- Drives the output wheel of a steering servo, the most heavily loaded mesh in it.
- Output wheel: 38 hardened teeth, module 0.4, 20 degrees, shift -0.3, 3.0 wide, at 10.4 mm centres. Tooth force at stall 142 N; kerb knocks come on top.
- Takes its torque from a wheel 2.0 thick with a 4.7 bore, which lies directly above the teeth.
- Turns on a fixed 2 mm pin by way of a bronze bush, 3.01 outside. The bush's flange, 4.0 across and 0.3 thick, must end level with the wheel's top.
- Heights from the output wheel's underside: the next gear on the pin ends at -0.15, and the upper wheel starts at 3.35.
- 1,500 a year; bores can be ground from 3 mm up.

With 142 N on a 3 mm face, the tooth root sees about 142 / (3 x 0.4 x 0.35) = 340 MPa, and the flanks far more. So this is 16MnCr5, hobbed and case-hardened.

Centres of 10.4 at module 0.4 mean 52 teeth in all, so 14 here. The +0.3 shift avoids undercut and thickens the roots. The teeth are 3.45 long and overlap the output wheel at both ends, whatever the float.

The hub above them is knurled, 4.72 across, just under the 4.84 root circle, so the hob runs out freely and the wheel lands on the tooth ends. It is 1.7 long, not 2.0, which leaves the wheel's bore open for the bush's flange.

The bore is 3.0, the smallest we can grind after hardening. That keeps the bush true to the teeth, with 0.92 mm of steel below the roots.

The part in CadQuery (millimetres):

```python
"""Gear 3 pinion, hub upwards; z = 0 is the upper end of the teeth, 3.35 above the output wheel's underside."""

from math import acos, cos, pi, radians, sin, tan
import cadquery as cq

PINION_3 = (0.4, 14, 0.3, 0.01)
PRESSURE_ANGLE = 20
GEAR_BUSH_D = 3
GEAR_BUSH_FLANGE = 0.3
PRESS = 0.02  # the hub is knurled, and drawn plain
PINION_3_FACE, WHEEL_3_FACE, HUB_3_D = 3.45, 2, 4.7
SMALL_BREAK = 0.1


def tip_d(gear):
    module, teeth, shift, _ = gear
    return module * (teeth + 2 + 2 * shift)


def gear_outline(gear):
    """Involute spur teeth, the first one on +X."""
    module, teeth, shift, thinning = gear
    alpha, pitch_r, tip_r = radians(PRESSURE_ANGLE), module * teeth / 2, tip_d(gear) / 2
    base_r, root_r = pitch_r * cos(alpha), tip_r - 2.25 * module
    thick = module * (pi / 2 + 2 * shift * tan(alpha)) - thinning

    def flank(r, tooth, side):
        roll = acos(min(base_r / r, 1))
        angle = 2 * pi * tooth / teeth + side * (thick / (2 * pitch_r) + tan(alpha) - alpha - tan(roll) + roll)
        return r * cos(angle), r * sin(angle)

    start_r = max(base_r, root_r)
    radii = (start_r, (3 * start_r + 2 * tip_r) / 5, tip_r)
    outline = cq.Workplane("XY").moveTo(*flank(start_r, 0, -1))
    for k in range(teeth):
        rise, fall = [flank(r, k, -1) for r in radii], [flank(r, k, 1) for r in reversed(radii)]
        if k > 0:
            outline = outline.lineTo(*rise[0])
        outline = outline.threePointArc(*rise[1:]).lineTo(*fall[0]).threePointArc(*fall[1:])
        if root_r < base_r:
            outline = outline.lineTo(*flank(root_r, k, 1))
        outline = outline.lineTo(*flank(root_r, (k + 1) % teeth, -1))
    return outline.close()


gear = PINION_3
face = PINION_3_FACE
hub_d = HUB_3_D
hub_length = WHEEL_3_FACE - GEAR_BUSH_FLANGE
bore = GEAR_BUSH_D

hub = (
    cq.Workplane("XY")
    .circle((hub_d + PRESS) / 2)
    .extrude(hub_length)
    .faces(">Z")
    .edges()
    .chamfer(SMALL_BREAK)
)

result = (
    gear_outline(gear)
    .extrude(-face)
    .union(hub)
    .faces(">Z")
    .workplane(origin=(0, 0, hub_length))
    .cskHole(bore, bore + 2 * SMALL_BREAK, 90)
)
```
